- Handle of a plug-in optical module: a quarter turn unlatches it, then it is pulled to draw the module out.
- Coordinates, mm: x from the module's rear, y from centre, z from the label face.
- Pivot: open seats 1.4 wide at x 55.2, z 8.65, y ±3.3 to ±4.4; lugs above, z 9.4, out to y ±5.55.
- Swings round a port block 12.3 wide with front face x 56.6; the next module leaves 14.25 in all.
- Pushes a slider 2.0 rearward, 10 N. Slider's front is at x 55.45, up to z 10.4, on a tongue 3.5 wide.
- Shut stop and detent: ridge on the nose, y 5.5 to 6.7, crest z -1.2, upright front face x 53.6, 45° rear slope.
- Open stop: notches at y ±4.4 to ±6.15, 1.5 deep from the pivot.
- Release under 10 N; stops take 30 N; pull 12.5 N.
- 200,000 a year, one piece preferred for assembly.

Handle, axle, cam, stops and detent in one piece call for metal injection moulding. The detent settles the alloy: a leaf along the grip, 0.65 thick and about 11 long to the ridge, bends 0.45 as it passes. That is about 800 MPa at its root, so I use 420 stainless, hardened, with a 0.5 root radius. Once shut, the leaf presses behind the ridge and holds the grip against its front face.

The arms are 0.7 thick and 13.9 over all, 0.1 clear of the port block. The axle is 1.3 and cranked in the middle. Its cam bar reaches 1.75 from the pivot and stands 0.25 ahead of it when shut, which makes the 2.0 stroke. The cranks are 3.7 apart, so the tongue fits between them.

Two heels, 1.4 long and 1.55 wide, meet the notches after 90°. With 30 N on the grip, 10 from the pivot, they see about 340 MPa.

The model, in FreeCAD:

```python
"""Bail."""

import math

import FreeCAD as App
import Part
from FreeCAD import Vector

SEAM = 6.3
PLAY = 0.1
NOSE_W = 13.9
NOSE_Z = (-0.3, 10.45)
FRONT = 56.6
BLOCK_W = 12.3
DECK = 7.8
SEAT_Y = 4.4
LUG_Y = 5.55
PIVOT_X = 55.2
PIVOT_Z = 8.65
AXLE_D = 1.3
ARM_T, HUB_X, HUB_Z, GRIP_X, GRIP_Z = 0.7, (54.45, 56.45), (7.9, 9.4), (51.7, 55.1), (-1.8, -0.6)
ARM_REAR = [(HUB_X[0], HUB_Z[1], 0.7), (HUB_X[0], SEAM, 2), (55.2, 3.3, 12), (54.7, GRIP_Z[1], 1.2)]
ARM_FRONT = [(GRIP_X[1], GRIP_Z[0], 0.5), (57.5, 2.4, 8), (56.2, 6.9, 1.5), (HUB_X[1], 8.35, 2), (HUB_X[1], HUB_Z[1], 0.7)]
CAM_X, CAM_Z, CRANK_T = (55.45, 56.8), (9.5, 10.4), 0.65
HEEL_L, HEEL_TIP = 1.4, (-0.2, 0.4)  # from the pivot
LEAF_X, LEAF_Y, LEAF_Z, LEAF_GAP = (GRIP_X[0], 52.9), (-5.9, 6.7), (-1.25, GRIP_Z[1]), 0.7  # detent leaf in the grip
LEAF_ROOT_R, LEAF_NOSE_R = 0.5, 0.3
RIDGE_X = (52.3, LEAF_X[1] + LEAF_GAP)
SLIDER_W = 5
SIDES = (-1, 1)
HEEL_FACE = [(PIVOT_X, PIVOT_Z - AXLE_D / 2), (PIVOT_X - HEEL_L, PIVOT_Z + HEEL_TIP[0])]


def outline(*corners):
    """A polygon face in x and z; a corner's third number is its radius."""
    points = [Vector(corner[0], 0, corner[1]) for corner in corners]
    bends = []
    for i, corner in enumerate(corners):
        point = points[i]
        if len(corner) == 2:
            bends.append((point, None, point))
            continue
        radius = corner[2]
        before = (points[i - 1] - point).normalize()
        after = (points[(i + 1) % len(points)] - point).normalize()
        half = before.getAngle(after) / 2
        length = radius / math.tan(half)
        middle = point + (before + after).normalize() * (radius / math.sin(half) - radius)
        bends.append((point + before * length, middle, point + after * length))
    edges = []
    for i, (start, middle, end) in enumerate(bends):
        edges.append(Part.LineSegment(bends[i - 1][2], start).toShape())
        if middle is not None:
            edges.append(Part.Arc(start, middle, end).toShape())
    return Part.Face(Part.Wire(edges))


def slab(shape, y):
    """A face in x and z, extruded between two limits in y."""
    return shape.translated(Vector(0, y[0], 0)).extrude(Vector(0, y[1] - y[0], 0))


def block(x, y, z):
    """A box between three pairs of limits."""
    return Part.makeBox(x[1] - x[0], y[1] - y[0], z[1] - z[0], Vector(x[0], y[0], z[0]))


def across(width):
    return -width / 2, width / 2


# Two bowed arms with their hubs, and the grip between them
bail = slab(
    outline(*ARM_REAR, (GRIP_X[0], GRIP_Z[1], 0.25), (GRIP_X[0], GRIP_Z[0], 0.6), *ARM_FRONT),
    across(NOSE_W),
)
bail = bail.makeFillet(0.15, [edge for edge in bail.Edges if edge.BoundBox.YLength < 0.01])
inside = across(NOSE_W - 2 * ARM_T)
hubs = outline((HUB_X[0], HUB_Z[0], 0.7), (HUB_X[1], HUB_Z[0], 0.7), (HUB_X[1], NOSE_Z[1]), (HUB_X[0], NOSE_Z[1]))
bail = bail.cut(block((GRIP_X[0], FRONT + 1), inside, (GRIP_Z[1], NOSE_Z[1])).cut(slab(hubs, inside)))
bail = bail.cut(block((GRIP_X[0], FRONT + 1), across(2 * LUG_Y + 0.2), (DECK, NOSE_Z[1])))
lip = min(bail.Edges, key=lambda edge: edge.CenterOfMass.distanceToPoint(Vector(FRONT, 0, GRIP_Z[1])))
bail = bail.makeFillet(0.25, [lip])

# Leaf along the grip's rear edge, rounded at its root, whose tip rides over the ridge on the nose and clicks behind it
bail = bail.cut(block((LEAF_X[0] - 1, RIDGE_X[1]), (LEAF_Y[1], NOSE_W), GRIP_Z))
(rear, front), (under, top) = LEAF_X, LEAF_Z
leaf = outline((rear, under, 0.1), (front, under), (front, top, LEAF_NOSE_R), (rear + 0.7, top, 0.3), (rear, top - 0.35, 0.1))
relief = block((rear - 1, RIDGE_X[1]), LEAF_Y, (under - 1, top + 1)).cut(slab(leaf, LEAF_Y))
end = min(relief.Faces, key=lambda face: face.CenterOfMass.y)
root = [wire for wire in end.Wires if not wire.isSame(end.OuterWire)][0].Edges
relief = relief.makeFillet(LEAF_ROOT_R, root)
end = min(relief.Faces, key=lambda face: face.CenterOfMass.y)
relief = relief.makeFillet(0.15, [max(end.Edges, key=lambda edge: edge.CenterOfMass.x)])
bail = bail.cut(relief)

# Axle, cranked in the middle to the cam bar that pushes the slider
axle = Part.makeCylinder(AXLE_D / 2, 2 * (LUG_Y + 0.1), Vector(PIVOT_X, -LUG_Y - 0.1, PIVOT_Z), Vector(0, 1, 0))
bail = bail.fuse(axle)
back, under = PIVOT_X - AXLE_D / 2, PIVOT_Z - AXLE_D / 2
crank = outline(
    (back, under, AXLE_D / 2),
    (CAM_X[1] - 0.8, under, 0.5),
    (CAM_X[1], CAM_Z[0], 0.5),
    (CAM_X[1], CAM_Z[1], 0.4),
    (back, CAM_Z[1], 0.6),
)
bail = bail.fuse(slab(crank, across(SLIDER_W)))
between = across(SLIDER_W - 2 * CRANK_T)
cam = outline((CAM_X[0], CAM_Z[0], 0.2), (FRONT + 1, CAM_Z[0]), (FRONT + 1, CAM_Z[1]), (CAM_X[0], CAM_Z[1], 0.3))
bail = bail.cut(block((GRIP_X[0], FRONT + 1), between, (DECK, CAM_Z[1] + 1)).cut(slab(cam, between)))

# Heels that take a finger's force at the open stop
heel = outline(*HEEL_FACE, (PIVOT_X - HEEL_L, PIVOT_Z + HEEL_TIP[1], 0.4), (PIVOT_X, PIVOT_Z + AXLE_D / 2))
for side in SIDES:
    bail = bail.fuse(slab(heel, sorted((side * (SEAT_Y + 2 * PLAY), side * BLOCK_W / 2))))

result = bail.removeSplitter()
Part.show(result)
```
